A robot's deck overhangs its hull on both sides, and something must hold that overhang up. Take the hull's centre plane and the top of its side walls as datum.

The side walls are 4 mm steel with their outer faces at ±210 mm. The deck rests on rubber pads centred at ±350 mm, each 70 mm long across the robot and 26 mm wide. The pads' undersides are level with the wall tops, and a flat rim plate lies directly on the walls. Skirts hang with their inner faces at ±396.5 mm. Inside the hull, power leads pass 34 mm below the wall tops.

The deck is rated for 500 N at its edge. Count it double, since a tool case may be dropped there. The inside of the hull must stay dry. There are two such supports in each robot, so 60 a year.

A bracket on each wall would put 1,000 N × 175 mm = 175 N m into 4 mm plate. One straight tube from side to side carries that bending itself, and the walls take mainly vertical force.

I use S235 square tube, 30 × 30 × 1.5 mm, sawn to 791 mm, welded in and powder-coated. At the wall, with the load at the pad's outer end, the stress is 175,000 / 1,460 = 120 MPa, about half the yield.

The 30 mm width carries the 26 mm pad on 24 mm of flat. The same depth leaves 4 mm above the leads when the tube's top is level with the walls. Each end stops 1 mm short of the skirt. The tube has no holes, so water that enters its open ends cannot reach the hull's inside once the joints at the walls are seam-welded.

The part in FreeCAD (millimetres):

```python
"""Outrigger. It lies along x, across the robot. The origin is on the tube's axis in the hull's centre plane, 15 mm below the top of the side walls."""

import FreeCAD as App
import Part
from FreeCAD import Vector

DECK_W = 800
DECK_T = 2
APRON_T = 1.5
OUTRIGGER = 30
OUTRIGGER_WALL = 1.5
OUTRIGGER_HALF = DECK_W / 2 - DECK_T - APRON_T - 1

size = OUTRIGGER
wall = OUTRIGGER_WALL
start = -OUTRIGGER_HALF
end = OUTRIGGER_HALF


def rounded_bar(width, radius):
    """A square bar along x with its four long edges rounded."""
    bar = Part.makeBox(end - start, width, width, Vector(start, -width / 2, -width / 2))
    long_edges = [e for e in bar.Edges if e.BoundBox.XLength > size]
    return bar.makeFillet(radius, long_edges)


result = rounded_bar(size, 2 * wall).cut(rounded_bar(size - 2 * wall, wall))
Part.show(result)
```
